Both ends of an electric cylinder need a soft stop for the sliding carrier, in case the limit switch fails. One design for both ends would be welcome.

- Bore: 75 mm.
- Inner end: the carrier arrives with a ring face 63 to 72 mm across. The fixed face opposite runs from 61 to 74 mm, with a 25 mm screw through it.
- Outer end: the carrier's face is 46 to 64 mm across. The fixed face runs from 51 to 74 mm, with a 45 mm sliding rod through it.

From the end of the working stroke to metal contact there are 16 mm at each end. The switch trips 2 mm past the stroke, and the drive then needs 4 mm to stop; the piece must stay out of that. A stalled drive presses with 13 kN. There is grease about. Two go in each cylinder, 480 a year.

One flat ring can serve both ends if it covers both pairs of faces. At 73 mm outside and 48 mm inside it lies under the carrier's outer ring at one end and its smaller face at the other. It clears the 75 mm bore by 1 mm and the 45 mm rod by 1.5 mm a side.

It is 6 mm thick. That leaves 10 mm beyond the working stroke, while the switch and the drive use 6, so a normal stop never touches it.

The smaller contact is at the inner end, about 950 mm². A stalled drive puts 13,000 / 950 = 14 MPa on it, which calls for a hard grade, 90 Shore A. NBR stands the grease. A flat ring can be cut from sheet, so no rubber mould is needed. It is glued to the fixed face, which leaves no screw head for the carrier to hit.

The part in build123d (millimetres):

```python
"""Bumper."""

from build123d import *

BUMPER_D, BUMPER_BORE, BUMPER_T = 73, 48, 6  # 90 Shore A
UP = (Align.CENTER, Align.CENTER, Align.MIN)


def at_height(points, z):
    return [(x, y, z) for x, y in points]


def bore(d, z0, z1, places=((0, 0),)):
    """A flat-bottomed bore between two heights, in the part being built."""
    with Locations(*at_height(places, z0)):
        Cylinder(d / 2, z1 - z0, align=UP, mode=Mode.SUBTRACT)


def boss(d, z0, z1):
    """A round step between two heights, on the part being built."""
    with Locations((0, 0, z0)):
        Cylinder(d / 2, z1 - z0, align=UP)


with BuildPart() as bumper:
    boss(BUMPER_D, 0, BUMPER_T)
    bore(BUMPER_BORE, 0, BUMPER_T)

result = bumper.part
```
